This is the link between shoulder and elbow of a bomb disposal robot, with two parallel axes 530 mm apart. At the shoulder a gear's output, 92 mm across, bolts on with twelve M6 on 58 mm; on the link's other side, 8 mm beyond that face, a bearing hub sits on four M4 and two 6 mm pins on 108 mm. At the elbow a drive enters from the gear's side, with a 91 mm pilot, a 126 mm flange, eight M5 and two 5 mm pins on 117 mm; its seat lies 5 mm short of the shoulder's face. On the hub's side a cap covers the drive's rear end, on four M4 on 108 mm. Wires cross the floor on the shoulder's axis and 84 mm along, both under the hub, and 368 mm along and 30 mm down, under the cap. Both gears are 126 mm across and partly sink into the link. It also houses a 96 × 64 mm controller board, centred 178 mm along and 22 mm up, and the wires between the joints, all under removable covers. It passes on up to 453 N m. Used in rain; 30 a year.

Both gears and the board go in from one side, so I make the link a trough and mill it from a 6061-T6 block. Both joint seats are then cut from the open side in one clamping, which keeps the axes parallel. At 30 a year a casting would need a pattern and the same cuts.

The arm is 63 mm deep overall, with 4 mm side walls. At its narrowest, near the elbow, the walls' middles stand 79 mm apart. There even 453 N m puts 5.7 kN into each wall of about 240 mm², or 24 MPa.

The floor is 13 mm thick under the elbow drive and 8 mm under the shoulder's output. Between them it is pocketed to a 3.5 mm skin with ribs. Inner corners of 7.5 mm let a stout cutter reach the bottom.

An open trough twists easily; the covers, screwed down, close it into a stiff box. Two 8 mm bulkheads cross it, which do little against twist by themselves. The covers meet and seal on them, and the middle one comes off alone to reach the board, with the arm laid down and unloaded.

The model, in build123d:

```python
"""Upper arm. X runs from the shoulder's axis to the elbow's, and Y is up. Z = 0 lies 64 mm short of the shoulder's face; the trough opens towards -Z."""

import math
from collections import namedtuple
from build123d import *

PITCH = {2.5: 0.45, 3: 0.5, 4: 0.7, 5: 0.8, 6: 1, 8: 1.25, 10: 1.5, 12: 1.5, 16: 1.5}
CLEAR = {2.5: 2.9, 3: 3.4, 4: 4.5, 5: 5.5, 6: 6.6, 8: 9, 10: 11}
BEARINGS = {"3200": (10, 30, 14), "F6001": (12, 28, 8), "6205": (25, 52, 15), "6802": (15, 24, 5), "6805": (25, 37, 7)}
SERVO_HOLES = [(x, y) for x in (-44, 44) for y in (-28, 28)]
UPPER_ARM = 530


class Drive(namedtuple("Drive", "size d length step out_d out_pcd out_m out_n pcd m n wave_d stator_d stator_l rotor_d rotor_l "
                                "bearing shaft_bore tube_d tube_bore plate flange brake_m reader_d pin_d motor gear ratio "
                                "cup_name plate_name shaft_name out_pins")):
    """A joint drive; depths count back from its output face."""

    seat = property(lambda d: d.length + d.plate + d.flange)
    cup_d = property(lambda d: d.stator_d + 6)
    nose_d = property(lambda d: d.out_d + 6)
    stator_top = property(lambda d: d.length + d.plate + 1)
    cup_floor = property(lambda d: d.stator_top + d.stator_l + 0.5)
    cup_end = property(lambda d: d.cup_floor + BEARINGS[d.bearing][2] + 1.5)
    brake_d = property(lambda d: d.cup_d - 3)
    guide_d = property(lambda d: BEARINGS[d.bearing][0] + 11)
    brake_end = property(lambda d: d.cup_end + BRAKE_L)
    end = property(lambda d: d.brake_end + READER_T)
    lead_r = property(lambda d: d.stator_d / 2 - 4)
    case_holes = property(lambda d: ring(d.pcd, d.n, 180 / d.n))
    out_holes = property(lambda d: ring(d.out_pcd, d.out_n, 180 / max(d.out_n, 8)))
    out_pin_holes = property(lambda d: ring(d.out_pcd, d.out_pins))
    pin_holes = property(lambda d: ring(d.pcd, 2))
    brake_holes = property(lambda d: ring(d.brake_d - 9, 3, 60))
    reader_holes = property(lambda d: ring(d.reader_d - 5, 3, 60))


BRAKE_L = 14
READER_T = 5
LARGE = Drive(40, 126, 53, 20, 92, 58, 6, 12, 117, 5, 8, 70, 85, 40, 52, 29, "6805", 20, 18, 16, 3.5, 4.5, 3, 66, 5, "85x26", "40", 160, "40", "40", "40", 0)
MEDIUM = LARGE._replace(stator_l=27, rotor_d=56, rotor_l=16, motor="85x13", cup_name="40 short", shaft_name="40 short")  # the shoulder's reducer on a shorter motor
ARM_NEAR = 72
ARM_FAR = 9
SHOULDER_FACE, ELBOW_FACE, ARM_RIB = 64, -2, 62
ARM_OUTLINE = [(-80, -21), (-54, -58), (2, -82), (103, -63), (130, -44), (229, -23), (388, -74), (464, -55), (502, -68),
               (558, -68), (598, -28), (598, 28), (558, 68), (502, 68), (440, 22), (400, 16), (261, 64), (120, 78), (-32, 75), (-73, 32)]
SHOULDER_RING_SCREWS = [(-73.5, -19.5), (2, -76), (66, -63), (66, 70), (-30, 69.5)]  # their heads stand 2.4 or more outside a rubber seal, 139 across, that runs on the cover round the gear
ARM_LID_SPAN, BULKHEAD_T = (73, 452), 8
ARM_LID_SCREWS = [(80, -61), (229, -17), (388, -68), (445, -53), (445, 19), (261, 58), (80, 70)]
ELBOW_RING_PCD = 137.5
HUB_WIRE, ELBOW_WIRE, ELBOW_BOARD_AT = (84, 0), (368, -30), (178, 22)


def polar(r, angle, about=(0, 0)):
    return about[0] + r * math.cos(math.radians(angle)), about[1] + r * math.sin(math.radians(angle))


def ring(pcd, count, first=0, about=(0, 0)):
    return [polar(pcd / 2, first + 360 * k / count, about) for k in range(count)]


def shifted(points, by, turn=0):
    return [polar(math.hypot(x, y), math.degrees(math.atan2(y, x)) + turn, by) for x, y in points]


def corners(points):
    """Each corner of a closed line, with the unit vectors in and out."""
    line = [Vector(p[:2]) for p in points]
    return [(b, (b - a).normalized(), (c - b).normalized()) for a, b, c in zip(line[-1:] + line, line, line[1:] + line[:1])]


def mitre(corner, way_in, way_out, distance):
    side = Vector(0, 0, 1).cross(way_in + way_out)
    return tuple(corner + side * (distance / (1 + way_in.dot(way_out))))[:2]


def inset(points, distance):
    return [mitre(*corner, distance) for corner in corners(points)]


def outline(points, outer=0, inner=0):
    """An anticlockwise polygon with its outer and inner corners rounded."""
    with BuildSketch() as sketch:
        Polygon(*points, align=None)
        for corner, way_in, way_out in corners(points):
            if radius := outer if way_in.cross(way_out).Z > 0 else inner:
                fillet(sketch.vertices().sort_by_distance(corner)[0], radius)
    return sketch.sketch


def blended(shapes, radius, less=()):
    """Shapes joined, others taken away, and every sharp corner rounded."""
    with BuildSketch() as sketch:
        for shape in shapes:
            add(shape)
        for shape in less:
            add(shape, mode=Mode.SUBTRACT)
        ends = [(edge @ t, edge % t) for edge in sketch.edges() for t in (0, 1)]
        meeting = {v: [way for at, way in ends if (at - Vector(v)).length < 1e-4] for v in sketch.vertices()}
        if radius:
            fillet([v for v, ways in meeting.items() if ways[0].cross(ways[1]).length > 0.02], radius)
    return sketch.sketch


def disc(d, *points):
    with BuildSketch() as sketch:
        with Locations(*(points or [(0, 0)])):
            Circle(d / 2)
    return sketch.sketch


def rect(x0, x1, y0, y1, radius=0):
    (x0, x1), (y0, y1) = sorted((x0, x1)), sorted((y0, y1))
    return outline([(x0, y0), (x1, y0), (x1, y1), (x0, y1)], radius)


def centred(width, height, radius=0, at=(0, 0)):
    return rect(at[0] - width / 2, at[0] + width / 2, at[1] - height / 2, at[1] + height / 2, radius)


def pad(sketch, z0, z1, plane=Plane.XY, mode=Mode.ADD):
    extrude(plane.offset(min(z0, z1)) * sketch, abs(z1 - z0), dir=plane.z_dir, mode=mode)


def pocket(sketch, z0, z1, plane=Plane.XY):
    pad(sketch, z0, z1, plane, Mode.SUBTRACT)


def turned(profile, plane=Plane.XY, at=(0, 0), mode=Mode.ADD):
    """Revolves (diameter, z) or (diameter, z, chamfer) about the plane's normal."""
    points = []
    for (corner, way_in, way_out), row in zip(corners([(p[0] / 2, p[1]) for p in profile]), profile):
        points += [corner - way_in * row[2], corner + way_out * row[2]] if len(row) > 2 else [corner]
    origin = plane.from_local_coords(at)
    section = Plane(origin, plane.x_dir, -plane.y_dir) * outline([(p.X, p.Y) for p in points])
    revolve(section, Axis(origin, plane.z_dir), mode=mode)


def holes(points, d, z0, z1, plane=Plane.XY):
    pocket(disc(d, *points), z0, z1, plane)


def tapped(points, m, z0, z1, plane=Plane.XY):
    """Blind threads from z0 to z1; the tap drill goes two pitches further."""
    holes(points, m, z0, z1, plane)
    holes(points, round(m - PITCH[m], 2 if m < 3 else 1), z1, z1 + math.copysign(2 * PITCH[m], z1 - z0), plane)


def seat(at, d, z0, z1, plane=Plane.XY, lead=0.5):
    """A bore with a lead-in at z0."""
    turned([(0, z0), (d + 2 * lead, z0), (d, z0 + math.copysign(lead, z1 - z0)), (d, z1), (0, z1)], plane, at, Mode.SUBTRACT)


def rim_edges(part, end):
    return part.faces().sort_by(Axis.Z)[end].outer_wire().edges()


ELBOW = (UPPER_ARM, 0)
HUB_SCREWS, HUB_PINS, CAP_SCREWS = ring(108, 4, 45), ring(108, 2, 90), ring(108, 4, 45, ELBOW)
ELBOW_SEAT = ELBOW_FACE + MEDIUM.seat
ELBOW_RING_SCREWS = [(460, -50), (459, 28), *ring(ELBOW_RING_PCD, 8, -112.5, ELBOW)[:6]]
ARM_SCREWS = SHOULDER_RING_SCREWS + ARM_LID_SCREWS + ELBOW_RING_SCREWS

bulkheads = [centred(BULKHEAD_T, 200, 0, (x, 0)) for x in ARM_LID_SPAN]  # the covers meet and seal on them
room = blended([outline(inset(ARM_OUTLINE, 4))], 7.5, [disc(10, *ARM_SCREWS), *bulkheads])
bays = ([(102, -48), (126, -38), (126, 68), (102, 68)], [(142, -34), (214, -19), (214, 60), (142, 68)],
        [(230, -8), (250, -14), (375, -58), (418, -54), (418, 6), (392, 9), (258, 50), (230, 54)])
with BuildPart() as part:
    pad(outline(ARM_OUTLINE, 4, 12), ARM_FAR, ARM_NEAR)
    chamfer(rim_edges(part, -1), 2)
    pocket(room, ARM_FAR, ELBOW_SEAT)
    pocket(blended([room], 0, [rect(ARM_LID_SPAN[1], 700, -100, 100)]), ELBOW_SEAT, ARM_RIB)
    for bay in bays:  # ribs stand between the bays
        pocket(outline(bay, 10.5, 10.5), ARM_RIB, ARM_NEAR - 3.5)
    seat((0, 0), LARGE.out_d, ARM_RIB, SHOULDER_FACE)
    holes(LARGE.out_holes, CLEAR[6], SHOULDER_FACE, ARM_NEAR)
    seat((0, 0), 18, ARM_NEAR, SHOULDER_FACE, lead=2)
    holes([HUB_WIRE], 13, ARM_RIB, ARM_NEAR)
    holes([ELBOW_WIRE], 24, ARM_RIB, ARM_NEAR)
    seat(ELBOW, MEDIUM.cup_d, ELBOW_SEAT, ARM_NEAR)
    holes(shifted(MEDIUM.case_holes, ELBOW), MEDIUM.m, ELBOW_SEAT, ARM_NEAR)
    holes(shifted(MEDIUM.pin_holes, ELBOW), MEDIUM.pin_d, ELBOW_SEAT, ELBOW_SEAT + 6.5)
    holes(HUB_PINS, 6, ARM_NEAR - 7, ARM_NEAR)
    tapped(ARM_SCREWS, 4, ARM_FAR, ARM_FAR + 9)
    holes(HUB_SCREWS, 4, ARM_RIB, ARM_NEAR)
    holes(CAP_SCREWS, 4, ELBOW_SEAT, ARM_NEAR)
    tapped(shifted(SERVO_HOLES, ELBOW_BOARD_AT), 3, ARM_RIB, ARM_RIB + 6)

result = part.part
```
